Battery and electronics of a powered leg brace travel on the wearer's belt in a hard box. Design its lower part; a lid closes it. The datum is the middle of the floor's outer face, with x to the right, y up and z toward the lid.

- It slides into a cloth sleeve of 194 × 162 × 70 mm inside, lid included.
- The lid meets it at z = 56.5 mm, with M3 screws at (±88, ±70) that are undone at each service.
- A plate of 184 × 128 × 4 mm lies on the floor, with M3 threads at (±86, −52), (−86, 52) and (86, 60). It may be slotted.
- The battery, 114 × 68 × 40 mm and 480 g, stands on the plate at (22, 31). It must not shift when the wearer stumbles. Ribs in the lid press it down through a foam pad.
- Lower wall, at z = 42.5: a 15 mm round connector at x = 2, and an M8 charging jack at x = 60 whose 10 mm flange, 2 mm high, must not catch on the sleeve.
- Left end: a snap-in switch, 19 × 12.7 mm with its long side along y, at y = 40, z = 30.5.
- 100 a year.

The openings in the lower wall and the left end would need a mould with slides. For 100 a year I sinter the case in PA12, which needs neither mould nor supports.

It measures 193.4 × 154.6 mm outside with 3 mm walls, and its long edges are rounded at 9 mm so that it slides into the cloth.

Four fences, 36 mm long and 2.5 mm thick, stand at the middle of the battery's sides with 0.6 mm of play. They rise 24 mm from the floor, through or beside the plate, and so hold the lower half of the battery.

The lid's posts grow out of the corners and take heat-set inserts in 4 mm holes, because threads cut in nylon would wear at each service. The plate's screws are countersunk from below, so the floor stays smooth.

At the jack a boss thickens the wall to 5 mm. The flange sinks 2 mm into it and still has 3 mm behind it to clamp on.

CAD program (CadQuery, mm):

```python
"""Case. Holds the chassis, the battery between four fences, the main switch and both sockets.

Here z = 0 lies 1.5 mm (CLOTH_T) below the floor's outer face, so each z is 1.5 more than in the brief.
"""

import cadquery as cq

CLEAR = {2.5: 2.9, 3: 3.4, 4: 4.5, 5: 5.5}
SINK = 2.24  # a countersunk head is this many diameters across
INSERT_D, INSERT_DEEP = 4, 5.5  # hole for an M3 heat-set insert
SOCKET_D = 15
CLOTH_T = 1.5
POUCH_ROLL = 10
CASE, CASE_T, LID_Z, CASE_POST = (193.4, 154.6, 66.8), 3, 58, (88, 70)
SWITCH_AT = (40, 32)
OUTLET_AT = (2, 44)
JACK_AT = (60, 44)
BATTERY = (114, 68, 40)
BATTERY_AT = (22, 31)
BATTERY_PLAY = 0.6
CHASSIS_SCREWS = [(-86, -52), (86, -52), (-86, 52), (86, 60)]
FENCE = (36, 2.5, 24)
CASE_FLOOR = CLOTH_T + CASE_T
CASE_POSTS = [(sx * CASE_POST[0], sy * CASE_POST[1]) for sx in (-1, 1) for sy in (-1, 1)]
FENCE_SPAN = [size + FENCE[1] + 2 * BATTERY_PLAY for size in BATTERY[:2]]


def case_shell():
    middle = cq.Workplane("XY", origin=(0, 0, CLOTH_T + CASE[2] / 2))
    outside = middle.box(*CASE).edges("|X").fillet(POUCH_ROLL - 1)
    inside = middle.box(*[size - 2 * CASE_T for size in CASE]).edges("|X").fillet(POUCH_ROLL - 1 - CASE_T)
    return outside.cut(inside)


above_lid = cq.Workplane("XY", origin=(0, 0, LID_Z)).box(*CASE, centered=(True, True, False))
fences = (
    cq.Workplane("XY", origin=(*BATTERY_AT, CASE_FLOOR))
    .rarray(1, FENCE_SPAN[1], 1, 2)
    .rect(FENCE[0], FENCE[1])
    .rarray(FENCE_SPAN[0], 1, 2, 1)
    .rect(FENCE[1], FENCE[0])
    .extrude(FENCE[2])
)
posts = (
    cq.Workplane("XY", origin=(0, 0, LID_Z - 12))
    .pushPoints(CASE_POSTS)
    .rect(14, 11)
    .extrude(12)
    .edges("|Z")
    .fillet(2)
)
switch_hole = cq.Workplane("XY", origin=(-CASE[0] / 2, *SWITCH_AT)).box(3 * CASE_T, 19.2, 12.9)
jack_boss = (
    cq.Workplane("XZ", origin=(0, 2 - CASE[1] / 2 + CASE_T, 0))
    .center(*JACK_AT)
    .circle(9)
    .extrude(CASE_T + 1)
)

case = case_shell().cut(above_lid).union(fences).union(posts)
case = (
    case.copyWorkplane(cq.Workplane("XY", origin=(0, 0, LID_Z)))
    .pushPoints(CASE_POSTS)
    .hole(INSERT_D, INSERT_DEEP)
)
# seen from below, so x and y change places
case = (
    case.copyWorkplane(cq.Workplane("YX", origin=(0, 0, CLOTH_T)))
    .pushPoints([(y, x) for x, y in CHASSIS_SCREWS])
    .cskHole(CLEAR[3], 3 * SINK, 90, CASE_T)
)
case = case.cut(switch_hole).union(jack_boss)

front = cq.Workplane("XZ", origin=(0, -CASE[1] / 2, 0))
case = case.copyWorkplane(front).pushPoints([OUTLET_AT]).hole(SOCKET_D + 0.3, 2 * CASE_T)
case = case.copyWorkplane(front).pushPoints([JACK_AT]).cboreHole(8.3, 12, 2, 8)

result = case
```
